Drivers open the rear of a disinfection machine to change an air filter, so it needs a door that stands up to rental use.

Sizes are from the middle of the opening, plus toward the lock side, and from the floor. The opening is 292.8 mm wide, from 279 to 825 mm high, and the door's face is flush with the panels. Panel laps lie 15.8 mm behind that face. The hinges' pins are at −146, 5 mm proud of the face; their leaves have M4 holes at −131, 15 mm above and below 370 and 690 mm.

The bought lock fits a 22.5 mm hole with flats 20.1 mm apart, and its 40 mm cam must catch behind a post between 120 and 150 mm. The filter behind draws 30 m³/h through the door. An M5 earth stud is required. 120 a year.

A flat sheet of this size would drum and bend, so the door is a shallow pan: 1.21 mm DC01, laser-cut, with returns folded 14 mm back on all four sides. They end 1.8 mm short of the panel laps. At 288.8 × 541.6 mm, it leaves 2 mm at each side and 2.2 mm above and below.

The lock sits at +95 mm, so its 40 mm cam ends at 135 mm, the middle of the post. The cut-out's flats are 20.3 mm apart, because powder coat takes some of the width. They stop the lock from turning in the sheet.

The air enters by 18 slots of 90 × 6 mm. Together they open 9,580 mm², so 30 m³/h passes at 0.9 m/s, and 6 mm keeps fingers out. Clinch nuts in 5.4 mm holes take the hinge screws, since 1.21 mm is too thin to tap. Slots and returns have their edges broken by 0.3 mm.

The part in build123d (millimetres):

```python
"""Door."""

import math
from build123d import *

SKIN = 1.21
BEND_R = 1.5
EDGE_BREAK = 0.3
CLINCH_HOLE = 5.4


def grid(xs, ys):
    return [(x, y) for x in xs for y in ys]


HALF_DEPTH = 270
BASE_TOP, DECK_Z = 280, 825
PANEL_TOP = DECK_Z - 1
SEAM_X, SEAM = 146, 0.8
RETURN = 14
DOOR_GAP = 2
HINGE_Z = (370, 690)
HINGE_HOLES = grid((15,), (-15, 15))
LOCK_AT = (95, 552)
LOCK_HOLE, LOCK_HOLE_FLATS = 22.5, 20.3  # the standard quarter-turn cut-out, 22.5 x 20.1, with room for the powder
VENT_SLOT, VENT_SLOTS = (90, 6), grid((-55, 55), range(380, 500, 14))  # for the air that the filter behind the door draws
DOOR_STUD = (-112, 450)


def rounded(corners):
    """A closed outline through corners (x, y) or (x, y, radius)."""
    with BuildSketch() as outline:
        with BuildLine():
            Polyline([corner[:2] for corner in corners], close=True)
        make_face()
        for x, y, *radius in corners:
            if radius and radius[0] > 0:
                fillet(outline.vertices().sort_by_distance((x, y, 0))[0], radius[0])
    face = outline.face()
    return face if face.normal_at().Z > 0 else -face


def shifted(corners, by, closed=True):
    """The same corners moved to the left of their line, with their radii following."""
    points, moved = [Vector(*corner[:2]) for corner in corners], []
    ways = [(b - a).normalized() for a, b in zip(points, points[1:] + points[:1] * closed)]
    for k, (x, y, *radius) in enumerate(corners):
        before, after = ways[k - 1 if closed or k else 0], ways[min(k, len(ways) - 1)]
        left = Vector(-before.Y - after.Y, before.X + after.X) / (1 + before.dot(after))
        turn = math.copysign(1, before.cross(after).Z)
        moved.append((x + by * left.X, y + by * left.Y, max(radius[0] - by * turn, 0) if radius and radius[0] else 0))
    return moved


def folded(corners, thickness, inside=BEND_R):
    """The section of a sheet that lies to the left of a line; corners without a radius get the usual bend."""
    line = [corners[0]]
    for a, b, c in zip(corners, corners[1:], corners[2:]):
        outer = (b[0] - a[0]) * (c[1] - b[1]) > (b[1] - a[1]) * (c[0] - b[0])
        line.append(b if len(b) > 2 else (*b, inside + thickness * outer))
    line.append(corners[-1])
    return rounded(line + shifted(line, thickness, closed=False)[::-1])


def rims(edges, thickness=SKIN):
    """Those edges of a cut that run along a sheet's two faces."""
    return [edge for edge in edges if abs(edge.length - thickness) > 1e-3]


HINGE_FIXINGS = [(x, z + dz) for z in HINGE_Z for x, dz in HINGE_HOLES]


def pan_panel(gap):
    """A face with four returns, a gap from the side panels. It is built facing -Y; the door turns it half round, so that its face lies at y = 270."""
    half, curve = SEAM_X + SEAM / 2 - gap, BEND_R + SKIN
    low, high = BASE_TOP + gap - SEAM, PANEL_TOP - gap + SEAM
    face, back = -HALF_DEPTH, -HALF_DEPTH + RETURN
    with BuildPart() as panel:
        across = folded([(-half, back), (-half, face), (half, face), (half, back)], SKIN)
        extrude(Plane.XY.offset(low + curve) * across, high - low - 2 * curve)
        upright = folded([(back, high), (face, high), (face, low), (back, low)], SKIN)
        extrude(Plane.YZ * upright, half - curve, both=True)
    return panel.part


broken = True

with BuildPart() as door:
    add(pan_panel(DOOR_GAP), rotation=(0, 0, 180))
    returns = door.edges().group_by(Axis.Y)[0]
    with BuildSketch(Plane.XZ.offset(-HALF_DEPTH)), Locations(VENT_SLOTS):
        SlotOverall(*VENT_SLOT)
    extrude(amount=SKIN, mode=Mode.SUBTRACT)
    if broken:
        chamfer(rims(door.edges(Select.LAST) + returns), EDGE_BREAK)
    with BuildSketch(Plane.XZ.offset(-HALF_DEPTH)):
        for points, d in (([(x - SEAM_X, z) for x, z in HINGE_FIXINGS], CLINCH_HOLE), ([DOOR_STUD], 5)):
            with Locations(points):
                Circle(d / 2)
    extrude(amount=SKIN, mode=Mode.SUBTRACT)
    with BuildSketch(Plane.XZ.offset(-HALF_DEPTH)), Locations(LOCK_AT):
        Circle(LOCK_HOLE / 2)
        Rectangle(LOCK_HOLE_FLATS, LOCK_HOLE_FLATS, mode=Mode.INTERSECT)
    extrude(amount=SKIN, mode=Mode.SUBTRACT)

result = door.part
```
